At the tip of a relay's spring blade, this contact moves between two fixed contacts, 4 mm across, whose faces are 2.95 mm apart. It touches the upper one at rest with 0.26 N and the lower one when the relay is energised with 0.40 N, and it switches 10 A at 250 V AC, with at least 0.6 mm of open gap. The blade is 0.25 mm thick and 5.4 mm wide; its 2.1 mm hole lies 2.3 mm from the end. The blade tilts by 2° between the two positions and can wander about 0.5 mm sideways. Three go into each relay, or 600,000 a year.

With only 0.26 N to press the faces together, the contact needs a metal that stays conductive as it oxidises. Fine silver does, and it is soft enough to head from wire and rivet cold.

One rivet serves both sides. A 2 mm shank passes through the blade, and a head 4 mm across and 1 mm high lies on each face. The whole is 2.25 mm thick, which leaves 0.70 mm of open gap between the fixed contacts.

The head's 2 mm radius stays 0.3 mm inside the blade's end. Its width still overlaps the fixed contact well when the blade wanders by 0.5 mm.

Both faces are domed by 0.25 mm, a radius of about 8 mm. A tilt of 2° then moves the touching point by only 0.3 mm, where a flat face would bear on its edge.

CAD program (CadQuery, mm):

```python
"""Moving contact."""

import cadquery as cq

BLADE_T = 0.25
CONTACT_D = 4
CONTACT_H = 1
CONTACT_DOME = 0.25
CONTACT_SHANK = 2


def domed(d, height, rise):
    """A round head whose top is a spherical cap."""
    r = (d ** 2 / 4 + rise ** 2) / (2 * rise)
    ball = cq.Workplane("XY", origin=(0, 0, height - r)).sphere(r)
    return cq.Workplane("XY").circle(d / 2).extrude(2 * height).intersect(ball)


def contact_head():
    return domed(CONTACT_D, CONTACT_H, CONTACT_DOME)


head = contact_head()
shank = (
    cq.Workplane("XY", origin=(0, 0, -BLADE_T))
    .circle(CONTACT_SHANK / 2)
    .extrude(BLADE_T)
)
contact = shank.union(head).union(head.mirror("XY", (0, 0, -BLADE_T / 2)))

result = contact
```
